Side insulation is wanted for a furnace chamber 88 mm across and 150 mm high, whose outside carries a heating coil that peaks at about 1,300 °C, inside a steel drum of 182 mm bore. A ceramic flange must rest on the chamber's rim and on nothing else. From the chamber's axis, tabs 34 mm wide at its foot and rim reach x = 56 mm, the coil's ends, 7 mm thick, run at a tangent from a radius of 39.5 mm to rods at (49, ±10), and a plate inside the drum comes in to y = 83.2 at the rear. The insulation goes in from above after the chamber, comes out again whenever the coil is changed, and is needed for 3,000 furnaces a year.

A 150 mm sleeve in one piece would need very thick board and a long cutter. I split it into three equal rings of ceramic fibre board, 9,000 a year from one program, which also lift out easily for a coil change. The board must be of the 1,400 °C class or higher: the common 1,260 °C board would shrink and crack beside a coil at 1,300 °C.

- Each ring is faced to 49.8 mm. Three make 149.4 mm, 0.6 mm under the chamber's rim, so the flange cannot land on fibre.
- Bore 90 mm and outside 181.4 mm leave 45.7 mm of insulation. The bore runs 1 mm off the chamber, so it also keeps the coil in place.
- A notch reaching x = 58 mm and 52 mm wide clears the tabs by 2 mm and the coil's ends by about 0.6 mm. Its 6 mm corner radii suit the cutter. Insulation is thinnest there, 29 mm.
- A flat at y = 82.2 passes the plate in the drum.

The model, in CadQuery:

```python
"""Insulation ring."""

import cadquery as cq

FIT = 0.3
DRUM_D = 184
DRUM_T = 1
FIBRE_D = DRUM_D - 2 * (DRUM_T + FIT)
CHAMBER_D = 88
TAB = (56, 34)
LAYER_T = 49.8
LAYER_BORE = CHAMBER_D + 2
LEAD_ROOM, LEAD_ROOM_R, LAYER_FLAT = (TAB[0] + 2, 52), 6, 82.2  # notch for the tabs and the coil's ends; flat that passes the plate in the drum

notch = (
    cq.Workplane("XY")
    .center(LEAD_ROOM[0] / 2, 0)
    .rect(*LEAD_ROOM)
    .extrude(LAYER_T)
    .edges("|Z")
    .fillet(LEAD_ROOM_R)
)

flat = (
    cq.Workplane("XY")
    .box(FIBRE_D, FIBRE_D, LAYER_T, centered=(True, False, False))
    .translate((0, LAYER_FLAT, 0))
)

ring = (
    cq.Workplane("XY")
    .circle(FIBRE_D / 2)
    .circle(LAYER_BORE / 2)
    .extrude(LAYER_T)
    .cut(notch)
    .cut(flat)
)

result = ring
```
